A folding ball hopper has flat walls, and this panel closes the corner between a side wall and an end wall. Use the side hinge axis as datum, with zero at its foot. The end hinge axis starts 4.1 mm beside and 3.6 mm below zero and leans 65.7° away from the first.

Clip-on links grip 4 mm round bars on both axes: 48 mm long links centred at 54 and 143 mm on the first, 32 mm long ones at 45 and 95 mm on the second. To fold, the end links are released and the panel swings 123° about the side axis until it lies along the side wall, which is 212 mm high. A mirrored panel folds toward it from an axis 248 mm away. Balls press with less than 5 N but are also thrown in. Sun and rain; two a hopper, 20,000 a year.

Thrown balls matter more than the steady 5 N, so I choose polycarbonate, 2 mm thick, which bends and recovers. It must be a black, UV-stabilised grade, as sun makes plain polycarbonate brittle. Moulding lets the hinge bars be part of the panel, with the tool parted through their middles; no pins or inserts are needed.

The outline follows the two axes. Along the side wall it rises to 196 mm, within the wall's 212 mm. Its far corner is 121 mm from the side axis. Two such panels fold toward each other across 248 mm, so they pass with about 6 mm between their tips; at 125 mm each they would collide.

Each bar is 4 mm thick and stands in a slot 0.6 mm longer than its link, which keeps the link from sliding along. The slots reach 9.5 mm in from the bar's axis, so the link's jaw and back have room while the panel swings. The panel's corners are rounded for hands.

The part in CadQuery (millimetres):

```python
"""Left facet."""

import math
import cadquery as cq

HOPPER_Y = 21
PLATE, BAR, LINK_PITCH, LONG_LINK, SHORT_LINK = 2, 4, 10, 48, 32
LINK_CRANK = 35  # a long link's angle to the side wall that carries it
SIDE_X = 118
SIDE_Z = 428.2
SIDE_LEAN = 26.5
SIDE_HALF = 116
END_Y = 133
END_Z = 422.2
END_LEAN = 35
END_HALF = 105
END_TAPER = 30
SIDE_LINKS_AT, END_LINKS_AT = (54, 143), (45, 95)
FACET_TOP, FACET_TIP, FACET_KNEE = 196, (-121, 127), 122
sin, cos = (lambda a, f=f: f(math.radians(a)) for f in (math.sin, math.cos))

SIDE_PLANE = cq.Plane((SIDE_X, HOPPER_Y, SIDE_Z), (0, 1, 0), (cos(SIDE_LEAN), 0, -sin(SIDE_LEAN)))
END_PLANE = cq.Plane((0, HOPPER_Y - END_Y, END_Z), (1, 0, 0), (0, -cos(END_LEAN), -sin(END_LEAN)))
END_EDGE = END_PLANE.yDir * cos(END_TAPER) - END_PLANE.xDir * sin(END_TAPER)
SIDE_BAR = SIDE_PLANE.toWorldCoords((-SIDE_HALF, 0))
END_BAR = END_PLANE.toWorldCoords((END_HALF, 0))
FACET_NORMAL = SIDE_PLANE.yDir.cross(END_EDGE).normalized()
FACET_PLANE = cq.Plane(
    SIDE_BAR - (SIDE_PLANE.xDir * cos(LINK_CRANK) + SIDE_PLANE.zDir * sin(LINK_CRANK)) * LINK_PITCH,
    SIDE_PLANE.yDir.cross(FACET_NORMAL),
    FACET_NORMAL,
)
FACET_STEP = (FACET_PLANE.origin - END_BAR).dot(FACET_NORMAL)
FACET_BAR = (
    END_BAR
    + FACET_NORMAL * FACET_STEP
    + END_EDGE.cross(FACET_NORMAL) * math.sqrt(LINK_PITCH**2 - FACET_STEP**2)
)


def on_edge(s, out=0):
    point = FACET_PLANE.toLocalCoords(FACET_BAR + END_EDGE * s - END_EDGE.cross(FACET_NORMAL) * out)
    return point.x, point.y


def hinge_bar(part, middle, angle, length, slot):
    """A round bar in a panel's edge, with a slot on its left for the link that grips it."""
    opening = (
        cq.Workplane("XY")
        .box(length + 0.6, slot + 3, 2 * PLATE)
        .edges("|Z")
        .fillet(1)
        .translate((0, (slot - 3) / 2, 0))
    )
    bar = cq.Workplane("YZ").cylinder(length + 5, BAR / 2)
    opening, bar = (
        tool.rotate((0, 0, 0), (0, 0, 1), angle).translate((middle[0], middle[1], 0))
        for tool in (opening, bar)
    )
    return part.cut(opening).union(bar)


def make_right_facet():
    slant = math.degrees(math.atan2(on_edge(0)[1] - on_edge(1)[1], on_edge(0)[0] - on_edge(1)[0]))
    part = (
        cq.Workplane("XY", origin=(0, 0, -PLATE / 2))
        .polyline([(1, 6), (1, FACET_TOP), FACET_TIP, on_edge(FACET_KNEE, 1), on_edge(20, 1)])
        .close()
        .extrude(PLATE)
        .edges("|Z and (not >Y)")
        .fillet(2)
        .edges("|Z and >Y")
        .fillet(3)
    )
    for s in SIDE_LINKS_AT:
        part = hinge_bar(part, (0, s), 90, LONG_LINK, 9.5)
    for s in END_LINKS_AT:
        part = hinge_bar(part, on_edge(s), slant, SHORT_LINK, 9.5)
    return part


result = make_right_facet().mirror("YZ")
```
